A teacher opens the belly of a small walking robot to change its 80 g battery. Design the cover.
- Datum: centre of the opening, with z = 0 at the belly's outer face and z upward into the body.
- The opening is 74.6 × 42.4 mm. Round it runs a rebate of 76.6 × 44.4 mm, 2 mm deep.
- At the −x end the 2 mm belly floor is free on its inner side, over a width of 11.5 mm.
- At the +x end, a round recess of 8.4 mm diameter and 4 mm depth is centred at x = 43.1, y = 0. An 8.4 mm wide channel, 2 mm deep, joins it to the rebate. Above it stands a boss with a pilot hole for a 2.2 × 9.5 mm tapping screw.
- The battery rests on the cover, pressed down lightly by foam.
- Nothing may stand below the belly. One screwdriver must be enough.
- 3,000 a year.

One screw is enough if the other end hooks in, so this is a flat ABS moulding with a tab at one end and a screw ear at the other.

The plate is 76.2 × 44 mm and 2 mm thick. It fills the rebate flush, with 0.2 mm of play at each side, and meets the ledge everywhere but at the tab. The tab is 10 mm wide and reaches 2.5 mm past the plate's end, over the belly floor. It stands 0.2 mm clear of the floor, and its nose is bevelled, so the hatch can be hooked in at a tilt and swung shut.

The ear ends in an 8 mm round boss that is 4 mm high and fills the recess. That height makes room for a 2 mm deep counterbore, which hides the screw's head, with 2 mm of plastic left under it. The screw then bites 7.5 mm into the body.

The part in OpenSCAD (millimetres):

```openscad
// Battery hatch, drawn about the robot's origin: the brief's datum lies at x = -1.6, y = -5, z = 65, with the same way up.

$fn = 96;
eps = 0.01;

WALL = 2;
BODY_LOW = 65;
FLOOR = BODY_LOW + WALL;
BAY = [74.6, 42.4];
BAY_X = -1.6;
BAY_Y = -5;
HATCH_RIM = 0.8;
HATCH_SCREW = [41.5, BAY_Y];
HATCH_EAR = 8;
HATCH_TAB = 10;
PLAY = 0.2;

wide = BAY[0] + 2 * HATCH_RIM;
deep = BAY[1] + 2 * HATCH_RIM;
end = BAY_X - wide / 2;

module oblong(wide, deep, corner) {
    offset(r = corner)
        square([wide - 2 * corner, deep - 2 * corner], center = true);
}

module peg(d, z0, z1, at) {
    translate([at[0], at[1], z0])
        cylinder(d = d, h = z1 - z0);
}

module tab() {
    translate([0, BAY_Y, 0])
        rotate([90, 0, 0])
            linear_extrude(HATCH_TAB, center = true)
                polygon([
                    [end + 2, FLOOR - eps],
                    [end + 2, FLOOR + 1.8],
                    [end - 2.5, FLOOR + 1.8],
                    [end - 2.5, FLOOR + 0.7],
                    [end - 2, FLOOR + PLAY],
                    [end, FLOOR + PLAY],
                    [end, FLOOR - eps]
                ]);
}

module hatch() {
    difference() {
        union() {
            translate([BAY_X, BAY_Y, BODY_LOW])
                linear_extrude(WALL)
                    oblong(wide, deep, 2);
            translate([HATCH_SCREW[0] - HATCH_EAR, BAY_Y - HATCH_EAR / 2, BODY_LOW])
                cube([HATCH_EAR, HATCH_EAR, WALL]);
            peg(HATCH_EAR, BODY_LOW, FLOOR + 2, HATCH_SCREW);
            tab();
        }
        // screw head below, shank above
        peg(4.6, BODY_LOW - eps, FLOOR, HATCH_SCREW);
        peg(2.4, FLOOR - eps, FLOOR + 2 + eps, HATCH_SCREW);
    }
}

hatch();
```
